- Takes a gearmotor's torque to the ring gear inside a pool robot's track wheel.
- Datum: the ring gear's inner edge, on the motor's axis; outboard positive.
- Ring gear: 92 teeth, module 1.5, 20°, from 0 to +10, where the wheel's web begins. Its axis is 51.75 mm away; ratio 4:1.
- Bearing: a plastic bush from -22 to -0.5, bore 17.44 mm at its outer end, narrowing inward by 0.6° a side.
- Motor: an 8 mm shaft ending at -25, with a steel hexagon, 11 across flats, from -35.2 to -25.2.
- An M4 shoulder screw in the shaft's end (shoulder 5 x 4, head 9 mm) keeps the part on.
- The motor's housing starts at -36.2.
- 0.8 N m at 88 rpm, 1.6 N m in a jam. The motor may sit slightly out of line; its shaft mustn't carry the teeth's load.
- Under water, no grease. 40,000 a year.

A ratio of 4:1 to 92 teeth gives 23 teeth, 34.5 mm on the pitch circle. In a jam they carry 1.6/0.01725 = 93 N. Over a face of 8 mm that is 93/(8 x 1.5 x 0.33) = 23 MPa at the root, well under acetal's yield of about 60. Acetal also runs in water without grease, and injection moulding forms teeth, shank and socket together. The face ends 2 mm short of the wheel's web.

To spare the motor, the pinion's long shank runs in the bush and only floats on the hexagon: the socket is 11.5 mm across flats, 0.5 loose. The wall between socket and bore is 3.5 mm thick and the screw's shoulder is 4, so the screw keeps the pinion on without clamping it.

The shank is bored 12.6 mm from outside, which lets the screw's head and its key in and keeps the walls even. A recess in the gear's face does the same there.

CAD program (CadQuery, mm):

```python
"""Drive pinion. Runs in its own bush and floats on the dog, so that neither the teeth nor a motor that is out of line load the motor's shaft.
z points outboard from the track's inner edge; the brief's datum, the ring gear's inner edge, lies at z = 7."""

import math
import cadquery as cq

DOWN = (0, 0, -1)
FINE = 0.6
WALL = 3.5
SKIN = 3
SLIP = 0.2
TRACK_X = 152
WEB_Z = 17  # the wheel's web, from the track's inner edge
MODULE, BACKLASH, FACE = 1.5, 0.3, 8
PINION_TEETH = 23
WEB_GAP = 2  # between the gears and the wheel's web, which may rock 0.8 on its bearing
GEAR_Z = WEB_Z - FACE - WEB_GAP
SHANK_D = 17
SHANK_BORE = 12.6
DOG_HEX, DOG_LONG, DOG_PLAY = 11, 10, 0.5  # the steel dog on the motor's shaft drives the pinion through a loose hexagon
SHOULDER_D = 5
SHAFT_TIP_X = 134


def lean(length, angle=FINE):
    """What a drafted face gains over that length."""
    return length * math.tan(math.radians(angle))


def boss(d, at, length, way=DOWN):
    """A drafted round, d across at its root, that narrows along way."""
    return cq.Solid.makeCone(d / 2, d / 2 - lean(length), length, at, way)


def gear(teeth, z):
    """The outline of involute teeth at height z, one on the x axis."""
    r, pressure = MODULE * teeth / 2, math.radians(20)
    base, root, tip = r * math.cos(pressure), r - MODULE * 1.25, r + MODULE
    middle, thick = (base + tip) / 2, math.pi * MODULE / 2 - BACKLASH / 2

    def flank(radius, side, k):
        roll = math.acos(min(base / radius, 1))
        half = thick / (2 * r) + math.tan(pressure) - pressure - math.tan(roll) + roll
        angle = k * 2 * math.pi / teeth + side * half
        return radius * math.cos(angle), radius * math.sin(angle)

    outline = cq.Workplane("XY", origin=(0, 0, z)).moveTo(*flank(root, -1, 0))
    for k in range(teeth):
        outline = (
            outline.lineTo(*flank(base, -1, k))
            .threePointArc(flank(middle, -1, k), flank(tip, -1, k))
            .lineTo(*flank(tip, 1, k))
            .threePointArc(flank(middle, 1, k), flank(base, 1, k))
            .lineTo(*flank(root, 1, k))
            .lineTo(*flank(root, -1, k + 1))
        )
    return outline.close()


floor = SHAFT_TIP_X - TRACK_X + SLIP
top = GEAR_Z + FACE
shank_end = floor - DOG_LONG - 2 * SLIP
bore_depth = top - floor - WALL

outside = boss(SHANK_D + 2 * lean(GEAR_Z), (0, 0, GEAR_Z), GEAR_Z - shank_end)
bore = boss(SHANK_BORE + 2 * lean(bore_depth), (0, 0, top), bore_depth)
recess = boss(MODULE * PINION_TEETH - 8.4, (0, 0, top), FACE - SKIN)
socket = (
    cq.Workplane("XY", origin=(0, 0, floor - DOG_LONG - 1))
    .polygon(6, DOG_HEX + DOG_PLAY + 2 * lean(DOG_LONG + 1), circumscribed=True)
    .extrude(DOG_LONG + 1, taper=FINE)
)
shoulder = cq.Workplane("XY", origin=(0, 0, floor)).circle((SHOULDER_D + 1) / 2).extrude(WALL)

result = (
    gear(PINION_TEETH, GEAR_Z)
    .extrude(FACE)
    .cut(recess)
    .union(outside)
    .cut(bore)
    .cut(socket)
    .cut(shoulder)
)
```
